Behind a robot vacuum's dust bin this cover makes the sealed room from which the blower draws, at 2,000 Pa below the air outside; 500,000 a year. From the robot's centre, with y rearward and z from the floor, the bin's filter (104 x 34 mm) faces it at y = 103.6, z = 51 through a 5 mm foam gasket, and the blower, 56 mm across at (4, 139), fills z = 44 to 64 with a 3 mm foam ring of 18 to 25 mm radius on top; its 22 x 18 mm nozzle leaves toward +x at y = 145, z = 45 to 63, in a foam seal that is 2 mm thick at its sides and top and reaches down to the deck below it. The deck at z = 27 has three bosses, 6.2 mm across and 7 mm high, cored for 2.9 mm tapping screws, at (±63, 117) and (-35, 146), the blower's lead enters at (-29, 134) on the deck, and the shell's roof is at z = 75.5.

The cover is a deep, thin box, so it is an ABS moulding with drafted 1.8 mm walls, which thin to 1.45 mm at the thinnest slant. The roof covers about 4,900 mm², so the underpressure pulls on it with only 10 N.

In plan it is wide at the filter and narrows to fit round the blower. A slide opens the inlet, 102 x 32 mm, in the front wall, which stands about 3.5 mm from the bin: the gasket is squeezed from 5 mm to that.

The nozzle leaves through a slot that is open at the bottom, so the cover can be lowered over the fitted blower. The slot leaves 1.4 mm above the nozzle and, because of its draft, 1.2 mm narrowing to 1.0 mm beside it, which squeezes the 2 mm seal; below the nozzle the seal's foam fills the slot down to the deck. A small notch at the foot passes the lead.

Four radial ribs hang from the ceiling to 2.2 mm above the blower and hold it down through the foam ring. Three stepped feet fit over the deck's bosses, which locate the cover before it is screwed down.

The part in CadQuery (millimetres):

```python
"""Fan cover."""

import cadquery as cq

WALL = 2
THIN = 1.8
DRAFT = 0.6
CLEAR = 3.2
BOSS = 6.2
DECK = 27
FILTER = (104, 34, 10)
FILTER_Z = 51
FAN_AT = (4, 139)
FAN_Z = (44, 64)
NOZZLE = (40, 22)
FAN_COVER_Y = 106.8
FAN_CEILING = 73
NOZZLE_SEAL = 2
FAN_SCREWS = [(-63, 117), (63, 117), (-35, 146)]
FAN_LEAD_Y = 134


def fan_cover_plan(t=0):
    x = FAN_AT[0]
    points = [
        (-58 + t, FAN_COVER_Y + t),
        (58 - t, FAN_COVER_Y + t),
        (58 - t, 119 - t / 2),
        (x + 34 - t, 129 - t / 2),
        (x + 34 - t, 159 - t / 2),
        (x + 12, 170 - t),
        (-16 + t / 3, 170 - t),
        (x - 34 + t, 158 - t / 2),
        (x - 34 + t, 129 - t / 2),
        (-58 + t, 119 - t / 2),
    ]
    return (
        cq.Sketch()
        .polygon(points + points[:1])
        .vertices("not (<Y or >Y)").fillet(3)
        .reset()
        .vertices("<Y").fillet(3 - t)
        .reset()
        .vertices(">Y").fillet(6)
        .reset()
    )


def fan_cover_body():
    return deck.placeSketch(fan_cover_plan()).extrude(FAN_CEILING + THIN - DECK, taper=DRAFT)


deck = cq.Workplane("XY", origin=(0, 0, DECK))
foot = DECK + 7

# three feet, each a step in the wall that stands on a boss of the chassis
feet = (
    deck.pushPoints([(x - 3.5 * (1 if x > 0 else -1), y) for x, y in FAN_SCREWS])
    .slot2D(7 + 2 * 4.6, 2 * 4.6)
    .extrude(foot + WALL - DECK, taper=DRAFT)
)
cavity = deck.placeSketch(fan_cover_plan(THIN)).extrude(FAN_CEILING - DECK, taper=DRAFT)
bosses = deck.pushPoints(FAN_SCREWS).circle((BOSS + 0.3) / 2).extrude(foot - DECK, taper=DRAFT)
screws = (
    cq.Workplane("XY", origin=(0, 0, foot))
    .pushPoints(FAN_SCREWS)
    .circle(CLEAR / 2)
    .extrude(WALL)
)
window = (
    cq.Workplane("XY")
    .box(FILTER[0] - 2, 3, FILTER[1] - 2, centered=(True, False, True))
    .edges("|Y").fillet(3)
    .translate((0, FAN_COVER_Y, FILTER_Z))
)
nozzle = (
    deck.center(FAN_AT[0] + 33, FAN_AT[1] + 6)
    .rect(6, NOZZLE[1] + 1.4 * NOZZLE_SEAL)
    .extrude(FAN_Z[1] - 1 + 0.7 * NOZZLE_SEAL - DECK, taper=DRAFT)
)
ribs = (
    cq.Workplane("XY", origin=(*FAN_AT, FAN_CEILING))
    .polarArray(21.5, 45, 360, 4)
    .rect(7, 1.6)
    .extrude(FAN_Z[1] + 2.2 - FAN_CEILING, taper=DRAFT)
)
lead = deck.center(FAN_AT[0] - 33, FAN_LEAD_Y).rect(6, 3.4).extrude(1.6)

cover = (
    fan_cover_body()
    .union(feet)
    .cut(cavity)
    .cut(bosses)
    .cut(screws)
    .cut(window)
    .cut(nozzle)
    .union(ribs)
    .cut(lead)
)

result = cover
```
